Push and pull of a few newtons pass through this link from a lever to a tilting mirror platform, but it has to bend freely for billions of cycles. With the lever's top face as datum, its foot is bonded in a 1.1 mm hole that goes 2.1 mm down, and its upper end in a 2 mm hole through a plate between heights 10.2 and 11.4, where nothing may reach the top face. The plate tilts ±17.5 mrad about two crossed axes at height 8.1, 3 mm to the side, the lever turns ±6.3 mrad about a hinge at height 2, and a fixed opening leaves a radius of 1.06 mm round the link; make 1,600 a year.

The ends turn by different angles, so the link bends in two round necks of 0.35 mm, which give way in every direction. The lower neck is 2.9 mm long and centred close to the hinge's height. The upper one is 4.8 mm long, close to the height of the tilt axes, because it bends most: with both axes at their ends it takes 25 mrad. Over its 3.8 mm straight part that is 190,000 × 0.35 × 0.025 / (2 × 3.8) = 219 MPa. Side forces add to this, so the fatigue life is to be tested.

Hard-drawn stainless 301 is turned from the foot on, so that the full rod always backs the cut. Electropolishing then removes the tool marks that would start cracks.

A 1.6 mm collar sits on the lever and keeps its epoxy off the neck. The head is 1.1 mm high and ends 0.3 mm below the plate's top face. The whole strut is 13 mm long.

The part in CadQuery (millimetres):

```python
"""Strut. Foot, collar, two necks and head. The collar seats on the lever, and the head ends under the platform's plate: both keep the epoxy off the necks.

Its origin is the middle of the foot's lower end, 1.9 below the lever's top face. The heights among the constants count from the product's base, with that face at NOSE_TOP.
"""

import cadquery as cq

PLATFORM_TOP = 57.2
LEAD_IN = 0.3  # chamfer on the outer ends of foot and head
STRUT_D = 1
STRUT_HEAD_D = 1.6
STRUT_COLLAR_H = 0.3
NECK_D, NECK_R, LOWER_NECK_L, UPPER_NECK_L = 0.35, 0.5, 2.9, 4.8
LEVER_SEAT = 44.2
LIP_H = 0.5
NOSE_BOTTOM = LEVER_SEAT - LIP_H
NOSE_TOP = 45.8
STRUT_SINK = 0.3  # the head ends under the platform's face, so that the mirror lies on that face alone
STRUT_Z0, STRUT_Z1, STRUT_HEAD_H = NOSE_BOTTOM + 0.2, PLATFORM_TOP - STRUT_SINK, 1.1
NECKS = [(NOSE_TOP + STRUT_COLLAR_H + LOWER_NECK_L / 2, LOWER_NECK_L), (STRUT_Z1 - STRUT_HEAD_H - UPPER_NECK_L / 2, UPPER_NECK_L)]  # middle and length


length, collar = STRUT_Z1 - STRUT_Z0, NOSE_TOP - STRUT_Z0
strut = (
    cq.Workplane("XY")
    .circle(STRUT_D / 2)
    .extrude(length - STRUT_HEAD_H)
    .union(cq.Workplane("XY", origin=(0, 0, collar)).circle(STRUT_HEAD_D / 2).extrude(STRUT_COLLAR_H))
    .union(cq.Workplane("XY", origin=(0, 0, length - STRUT_HEAD_H)).circle(STRUT_HEAD_D / 2).extrude(STRUT_HEAD_H))
    .faces("<Z or >Z")
    .edges()
    .chamfer(LEAD_IN)
)
for middle, neck in NECKS:
    bottom = middle - STRUT_Z0 - neck / 2
    top = bottom + neck
    groove = (
        cq.Workplane("XZ")
        .moveTo(NECK_D / 2, bottom + NECK_R)
        .lineTo(NECK_D / 2, top - NECK_R)
        .tangentArcPoint((NECK_R, NECK_R))
        .lineTo(STRUT_D, top)
        .lineTo(STRUT_D, bottom)
        .lineTo(NECK_D / 2 + NECK_R, bottom)
        .tangentArcPoint((-NECK_R, NECK_R))
        .close()
        .revolve(360, (0, 0), (0, 1))
    )
    strut = strut.cut(groove)

result = strut
```
